Roof and windscreen frame of a small cabin vehicle are glued to short supports, and this is one of them. Its root meets the flat side of a steel hoop tube. Where it sits, the panel's inner face meets that side between 11° and 19° off square. An adhesive bed 18 mm square and 3 mm thick lies on it, centred 23 mm from the root. Someone leaning on the panel may press 200 N on a single support. Each vehicle takes ten, so we need 2,000 a year.

The support has to lie parallel to the panel, or the adhesive bed comes out as a wedge. A cut for each place would mean several different parts. One saw cut at 15° comes within 4° of them all, and over a 6 mm thickness that opens the weld gap by only 0.4 mm.

It is S235 flat bar, 30 × 6 mm and 35 mm long. That leaves 6 mm of width each side of the bed and about 3 mm beyond it. Pressed with 200 N at 23 mm from the weld, it bends at about 26 MPa, so stiffness and easy welding count here and strength doesn't. An M5 thread goes through it, 23 mm from the root.

CAD program (build123d, mm):

```python
"""Tab B."""

import math
from collections import namedtuple
from build123d import *

Bore = namedtuple("Bore", "at along d depth kind", defaults=("plain",))  # a drilled hole: plain, tapped or reamed
PITCH = {4: 0.7, 5: 0.8, 6: 1, 8: 1.25, 10: 1.5, 12: 1.5}  # M12 is the fine thread
TAB = (35, 30, 6)
TAB_HOLE = 23
TAB_BEVELS = {"Tab A": 4, "Tab B": 15, "Tab C": 27, "Tab D": 37}


def tan(a):
    return math.tan(math.radians(a))


def core(d):
    """The drill for a thread."""
    return round(d - PITCH[d] + 0.01, 1)


def bored(part, bores):
    with BuildPart() as p:
        add(part)
        for b in bores:
            for d, depth in [(b.d, b.depth), *([(core(b.d), b.depth + 2 * PITCH[b.d])] if b.kind == "tapped" else [])]:
                with BuildSketch(Plane(b.at, z_dir=b.along)):
                    Circle(d / 2)
                extrude(amount=depth, mode=Mode.SUBTRACT)
    return p.part


def through(points, d, thick, kind="plain"):
    """Holes through a plate or tube that lies about z = 0."""
    return [Bore((x, y, thick / 2), (0, 0, -1), d, thick + 3, kind) for x, y in points]


TAB_BORES = through([(TAB_HOLE, 0)], 5, TAB[2], "tapped")
kind = "Tab B"

length, width, thick = TAB
shift = thick / 2 * tan(TAB_BEVELS[kind])
with BuildPart() as p:
    with BuildSketch(Plane.XZ):
        Polygon((-shift, -thick / 2), (length, -thick / 2), (length, thick / 2), (shift, thick / 2), align=None)
    extrude(amount=width / 2, both=True)

result = bored(p.part, TAB_BORES)
```
